- The gas-tight shell of a magnetic valve's moving parts. A coil outside pulls an armature inside.
- Datum: its lower end, z = 0, z up.
- Valve block: 20 mm bore up to z = 30.18, sealed by a 17.5 × 1.5 mm O-ring. The shell must be able to rise 1 mm for setting, under a steel ring of 12.1 mm bore that lies on the block.
- Lower spring: 18.3 mm, z = 2.5 to 2.8, with a retaining ring of 18.46 mm below it.
- Plug: 16.96 mm, z = 19.18 to 23.18, joined gas-tight.
- Upper spring: 16.9 mm, on the plug, 0.3 mm thick; above its rim it needs 0.7 mm of room, 15.8 mm wide.
- Armature: 10.5 mm, z = 23.66 to 46.66, with 0.25 mm clear all round.
- Magnet core: a 10.96 mm spigot, 4 mm long, enters the top; its 12 mm shoulder is at z = 48.74.
- 6.9 bar nitrogen. 1,500 a year.

The wall between coil and armature is a gap to the magnet, so it must be thin and non-magnetic. A 316L tube, 12 mm outside and 11 inside, sees 0.69 × 11 / (2 × 0.5) = 7.6 MPa.

Below, the sleeve is 19.88 mm to slide in the block. That part ends at z = 29.18, which leaves the 1 mm of rise. The O-ring's groove is 17.7 mm in diameter, for 23% squeeze.

A second groove, 18 mm in diameter, lies round the middle of the plug. It leaves 0.5 mm of wall, thin enough to laser weld through from outside.

The bore steps down from the open end: 18.4 mm for spring and ring, 17.2 for free passage, 17 for the plug, 15.8 for flexing, then 11. A short taper leads the plug into its seat. Grooves and seats are turned first and the thin tube last, so that no later cut loads it.

CAD program (FreeCAD, mm):

```python
"""Valve sleeve."""

import FreeCAD as App
import Part
from FreeCAD import Vector

SMALL_GLAND = 1.15
CHAMBER_D = 20
CHAMBER_DEPTH = 35
STROKE = 0.38
RESIDUAL_GAP = 0.5
PRELOAD = 0.18
SEAT_H = 3
HEAD_H = 4.5
STEM_FLANGE_T = 1.2
SPRING_D = 18.4
SPRING_T = 0.3
RING_H = 2.5
FLEX_D = 15.8
FLEX_H = 0.7
SKIRT_BORE = 17.2
WELD_WALL = 0.5
BELLOWS_L = 15
PLUG_D = 17
PLUG_H = 4
ARMATURE_L = 23
POLE_DEPTH = 2.8
TUBE_D = 12
TUBE_BORE = 11
SHOULDER_H = 5
SEAL_GROOVE_W = 2
CORE_SPIGOT = 4
RIM_Z = SEAT_H - CHAMBER_DEPTH
SPRING_Z = RIM_Z + HEAD_H - PRELOAD
SLEEVE_Z, BELLOWS_Z = SPRING_Z - RING_H, RIM_Z + HEAD_H + SPRING_T + STEM_FLANGE_T
PLUG_Z = BELLOWS_Z + BELLOWS_L
GUIDE_Z = PLUG_Z + PLUG_H
SHOULDER_Z = GUIDE_Z + SPRING_T + FLEX_H
ARMATURE_Z, SEAL_Z = GUIDE_Z + PRELOAD + SPRING_T, SHOULDER_Z + SHOULDER_H / 2
TIP_Z = ARMATURE_Z + ARMATURE_L + RESIDUAL_GAP
CORE_Z = TIP_Z + STROKE - POLE_DEPTH
SLEEVE_GROOVES = {"O-ring": (CHAMBER_D - 2 * SMALL_GLAND, SEAL_Z), "weld": (PLUG_D + 2 * WELD_WALL, PLUG_Z + PLUG_H / 2)}


def neck(shape, d, z, width):
    """Cuts a groove down to that diameter, from z upward."""
    base = Vector(0, 0, z)
    ring = Part.makeCylinder(d / 2 + 2, width, base).cut(Part.makeCylinder(d / 2, width, base))
    return shape.cut(ring)


skirt, shoulder, top = GUIDE_Z - PLUG_H - SLEEVE_Z, SHOULDER_Z + SHOULDER_H - SLEEVE_Z, CORE_Z + CORE_SPIGOT - SLEEVE_Z
sleeve = Part.makeCylinder(CHAMBER_D / 2 - 0.06, shoulder)
sleeve = sleeve.fuse(Part.makeCylinder(TUBE_D / 2, top)).removeSplitter()
for d, z in SLEEVE_GROOVES.values():
    sleeve = neck(sleeve, d, z - SLEEVE_Z - SEAL_GROOVE_W / 2, SEAL_GROOVE_W)
sleeve = sleeve.cut(Part.makeCylinder(TUBE_BORE / 2, top))
sleeve = sleeve.cut(Part.makeCylinder(FLEX_D / 2, SHOULDER_Z - SLEEVE_Z))
sleeve = sleeve.cut(Part.makeCylinder(PLUG_D / 2, GUIDE_Z + SPRING_T - SLEEVE_Z))
sleeve = sleeve.cut(Part.makeCylinder(SKIRT_BORE / 2, skirt - 1))
sleeve = sleeve.cut(Part.makeCone(SKIRT_BORE / 2, PLUG_D / 2, 1, Vector(0, 0, skirt - 1)))
sleeve = sleeve.cut(Part.makeCylinder(SPRING_D / 2, RING_H + SPRING_T))

result = sleeve.removeSplitter()
Part.show(result)
```
